An 18 mm torch cable and four motor leads (two of 7 mm, two of 5.5) pass through a robot's hollow roll axis. The cable is pushed in from the front, its 20 mm plug first. They need a guard that stands still while everything round it turns, some of it at 2,500 rpm.

From the guard's rear end, in mm: a fixed plate with a 32.3 hole holds it from 0 to 8, by two M4 screws that point at the axis at ±45° from the robot's left, at 4. Then come turning bores of 35 (13 to 26), 36 (to 90) and 33 (90 to 102). The leads must come out on the robot's right between 120 and 170, while the cable goes on. A rubber seal with a 32.4 hole turns round the guard from 419 to 439. The front end, at 444, takes a push-in bush for a 29 bore.

Dusty, dry, 400 a year.

A plain tube does this, 32 mm outside and 29 mm inside. The cable and a 7 mm lead side by side take 25 mm of that bore, and 27 mm while the cable's plug passes. Outside, 0.5 mm is left to the tightest metal bore and 1.5 mm or more to the fast ones.

Acetal slides well if something does touch, runs dry and doesn't wear the leads. It comes as extruded tube, so the piece is sawn to 444 mm.

The leads leave by a window milled from 124 to 166 mm. It cuts the right side away up to 4 mm short of the axis, so more than half of the ring remains to carry the front part.

Two 4.2 mm cross holes, 4 mm from the rear end, take the screws' tips. These hold the tube both along the axis and against turning. They are drilled in a jig, so they meet the plate's threads.

The model, in build123d:

```python
"""Torch conduit. Keeps the torch cable and the wrist motors' leads off all that turns in the roll axis.

Its z runs forward along that axis, with the rear end at z = 206; x points to the robot's left and y up.
"""

import math
from collections import namedtuple
from build123d import *

STOCK = 3
PITCH = {3: 0.5, 4: 0.7, 5: 0.8, 6: 1, 8: 1.25, 10: 1.5, 12: 1.75, 16: 2, 20: 1.5, 25: 1.5}
LEAD_IN = 0.5
RAMP_ANGLE, RAMP_L = 20, 3  # leads an O-ring into its bore
SLIP = 0.04  # off the diameter of a spigot that slides into its bore
NOTCH_W = 6
Holes = namedtuple("Holes", "face at d depth kind through sink", defaults=("plain", True, None))
Bores = namedtuple("Bores", "face steps")
Flat = namedtuple("Flat", "face size r deep")
Notch = namedtuple("Notch", "face start end deep")
PinSlot = namedtuple("PinSlot", "face at d deep")


def polar(r, angle):
    return r * math.cos(math.radians(angle)), r * math.sin(math.radians(angle))


def slot_ends(slot):
    """The two end circles of a dowel's slot, 1 to each side of it."""
    at = Vector(*slot.at)
    return [(*tuple(at + at.normalized() * way)[:2], (slot.d + SLIP) / 2) for way in (-1, 1)]


CONDUIT_D = 32
CONDUIT_BORE = 29
CONDUIT_X = (206, 650)
CONDUIT_WINDOW = (330, 372)
WINDOW_Y = -4
GUARD_T = 8
CROSS_SCREW_ANGLES = (45, -45)


def spun(profile, at=Plane.XY):
    """A solid of revolution about the plane's Z from (radius, z) corners."""
    points = [Vector(r, 0, z) for k, (r, z) in enumerate(profile) if (r, z) != profile[k - 1]]
    return Solid.revolve(Face(Wire.make_polygon(points)), 360, Axis.Z).moved(at.location)


def block(x0, x1, y0, y1, z0, z1):
    return Solid.make_box(x1 - x0, y1 - y0, z1 - z0, Plane((x0, y0, z0)))


def oblong(x0, x1, y0, y1, r):
    return [(x1 - r, y0 + r, r), (x1 - r, y1 - r, r), (x0 + r, y1 - r, r), (x0 + r, y0 + r, r)]


def centred(w, h, r):
    return oblong(-w / 2, w / 2, -h / 2, h / 2, r)


def around(circles, inset=0):
    """The outline that a belt takes round the circles (x, y, radius), counter-clockwise."""
    circles = [(Vector(x, y), r - inset) for x, y, r in circles]
    normals = []
    for (a, ra), (b, rb) in zip(circles, circles[1:] + circles[:1]):
        way = b - a
        normals.append(math.atan2(way.Y, way.X) - math.acos((ra - rb) / way.length))
    on = lambda k, angle: circles[k][0] + Vector(math.cos(angle), math.sin(angle)) * circles[k][1]
    edges = []
    for k, (_, r) in enumerate(circles):
        if abs(r) > 1e-9:
            sweep = (normals[k] - normals[k - 1]) % math.tau - (math.tau if r < 0 else 0)
            edges.append(Edge.make_three_point_arc(*(on(k, normals[k - 1] + sweep * f) for f in (0, 0.5, 1))))
        edges.append(Edge.make_line(on(k, normals[k]), on((k + 1) % len(circles), normals[k])))
    return Wire(edges)


def plate(circles, z0, z1, at=Plane.XY, inset=0):
    return Solid.extrude(Face(around(circles, inset)).moved(at.offset(z0).location), at.z_dir * (z1 - z0))


def hole_shape(holes):
    """One hole of a pattern, from its face down; a blind thread ends in its tap drill."""
    r, deep = holes.d / 2, -holes.depth
    profile = [(0, 0), (holes.sink[0] / 2, 0), (holes.sink[0] / 2, -holes.sink[1]), (r, -holes.sink[1])] if holes.sink else [(0, 0), (r, 0)]
    profile.append((r, deep))
    if holes.through:
        return spun(profile + [(0, deep)])
    if holes.kind == "tap":
        r, end = r - PITCH[holes.d] / 2, deep - 3 * PITCH[holes.d]
        profile += [(r, deep), (r, end)]
        deep = end
    return spun(profile + [(0, deep - r * math.tan(math.radians(20)))])


def bore_shape(bores, above=STOCK + 2):
    """Stepped bores, cut from above their face so that the casting's stock goes too."""
    profile, level = [(0, above)], above
    for d, depth, *fit in bores.steps:
        mouth = min(level, 0)
        wide, long = (RAMP_L * math.tan(math.radians(RAMP_ANGLE)), RAMP_L) if fit == ["seal"] else (LEAD_IN, LEAD_IN)
        profile += [(d / 2 + wide, level), (d / 2 + wide, mouth), (d / 2, mouth - long)] if fit else [(d / 2, level)]
        profile.append((d / 2, -depth))
        level = -depth
    return spun(profile + [(0, level)], bores.face)


def places(holes, lift=0):
    return [holes.face.location * Pos(x, y, lift) for x, y in holes.at]


def machine(*features):
    """Cuts flats, notches, slots, bores and hole patterns from the piece that is being built."""
    for flat in (f for f in features if isinstance(f, Flat)):
        add(plate(centred(*flat.size, flat.r), 0, flat.deep, flat.face), mode=Mode.SUBTRACT)
    for notch in (f for f in features if isinstance(f, Notch)):
        add(plate([(*notch.start, NOTCH_W / 2), (*notch.end, NOTCH_W / 2)], -notch.deep, STOCK, notch.face), mode=Mode.SUBTRACT)
    for slot in (f for f in features if isinstance(f, PinSlot)):
        add(plate(slot_ends(slot), -slot.deep, STOCK, slot.face), mode=Mode.SUBTRACT)
    for cuts in ([bore_shape(f) for f in features if isinstance(f, Bores)],
                 [hole_shape(f).moved(place) for f in features if isinstance(f, Holes) for place in places(f)]):
        if cuts:
            add(cuts, mode=Mode.SUBTRACT)


def ring(outer, inner, z0, z1):
    return spun([(inner / 2, z0), (outer / 2, z0), (outer / 2, z1), (inner / 2, z1)])


def cross_faces(r, z):
    """Where the two screws that pin the conduit enter, about its axis."""
    return [Plane((*polar(r, angle), z), x_dir=(0, 0, 1), z_dir=(*polar(1, angle), 0)) for angle in CROSS_SCREW_ANGLES]


CONDUIT_HOLES = [Holes(face, [(0, 0)], 4.2, 3) for face in cross_faces(CONDUIT_D / 2, CONDUIT_X[0] + GUARD_T / 2)]

with BuildPart() as part:
    add(ring(CONDUIT_D, CONDUIT_BORE, *CONDUIT_X))
    add(block(-CONDUIT_D, WINDOW_Y, -CONDUIT_D, CONDUIT_D, *CONDUIT_WINDOW), mode=Mode.SUBTRACT)
    machine(*CONDUIT_HOLES)

result = part.part
```
